Above the rear door of a purge station, a rail ties the two rear posts of the welded frame, with inner faces 310.7 mm left and right of centre, and helps them to resist the 40 N m of a screen arm on the right one. Its underside, 900 mm above the floor, clears the door's top edge at 898 mm and holds a strip for the door's seal and an interlock switch, whose two M4 screws enter from below at 229 and 251 mm right of centre, 283.5 mm behind it. A removable cover lies on the rear face, 313.8 mm behind centre, from 901 mm upward, with M5 screws at ±111 mm and a height of 919 mm; 30 rails are required each year.

The interlock switch sets how deep this rail must be. Its screws sit 30.3 mm in from the rear face, where a 25.4 mm tube would have no metal at all. A 38.1 mm tube takes them in its underside, and its rear face carries the cover.

The same tube, with a 2 mm wall, is strong enough for the arm. If one end of the rail took the whole 40 N m, the stress would be 40,000 / 3,180 = 13 MPa, against a yield of 235 MPa for S235.

It is sawn square to 621.4 mm and welded between the posts. A 3 mm hole in the underside vents it, as the welds close both ends. The holes for rivet nuts come later, drilled in the welded frame: two of 7 mm at the rear for the cover and two of 6 mm below for the switch, which must line up with the door. Chamfers sink the nuts' heads.

The part in OpenSCAD (millimetres):

```openscad
// Header rail. The origin is on the tube's axis at its left end; x points to the rear, y up and z to the right.

$fn = 96;
eps = 0.01;

SHEET = 1.21;
TUBE = 38.1;
TUBE_WALL = 2;
TUBE_R = 3;
WIDTH = 700;
DEPTH = 630;
SIDE_X = WIDTH / 2;
FRAME_X = SIDE_X - SHEET;
FRAME_Y = DEPTH / 2 - SHEET;
POST_Y = FRAME_Y - TUBE / 2;
INNER_X = FRAME_X - TUBE;
VENT_X = -180;
VENT_D = 3;
REAR_SCREW_X = [-111, 111];
DOOR_SWITCH_X = 240;
DOOR_SWITCH_Y = 283.5;
DOOR_SWITCH_SCREW_X = 11;
RIVET_NUT_WALL = 1;
RIVET_NUT_HEAD = 1.3;

module centred(size, r) {
    offset(r = r) square(size - 2 * r, center = true);
}

// Square tube along z
module tube(length, size = TUBE) {
    difference() {
        linear_extrude(length) centred(size, TUBE_R);
        translate([0, 0, -eps])
            linear_extrude(length + 2 * eps)
                centred(size - 2 * TUBE_WALL, TUBE_R - TUBE_WALL);
    }
}

// Hole through a wall whose outer face is at z = 0
module wall_hole(d, chamfered = 0) {
    translate([0, 0, -TUBE_WALL - eps])
        cylinder(d = d, h = TUBE_WALL + 2 * eps);
    if (chamfered > 0)
        translate([0, 0, -chamfered])
            cylinder(r1 = d / 2, r2 = d / 2 + chamfered + eps, h = chamfered + eps);
}

module rivet_nut_hole(screw) {
    wall_hole(screw + 2 * RIVET_NUT_WALL, RIVET_NUT_HEAD);
}

difference() {
    tube(2 * INNER_X);

    // Weld vent, underneath
    translate([0, -TUBE / 2, INNER_X + VENT_X])
        rotate([90, 0, 0]) wall_hole(VENT_D);

    // Door switch screws, underneath
    for (s = [-1, 1])
        translate([DOOR_SWITCH_Y - POST_Y, -TUBE / 2, INNER_X + DOOR_SWITCH_X + s * DOOR_SWITCH_SCREW_X])
            rotate([90, 0, 0]) rivet_nut_hole(4);

    // Cover screws, at the rear
    for (x = REAR_SCREW_X)
        translate([TUBE / 2, 0, INNER_X + x])
            rotate([0, 90, 0]) rivet_nut_hole(5);
}
```
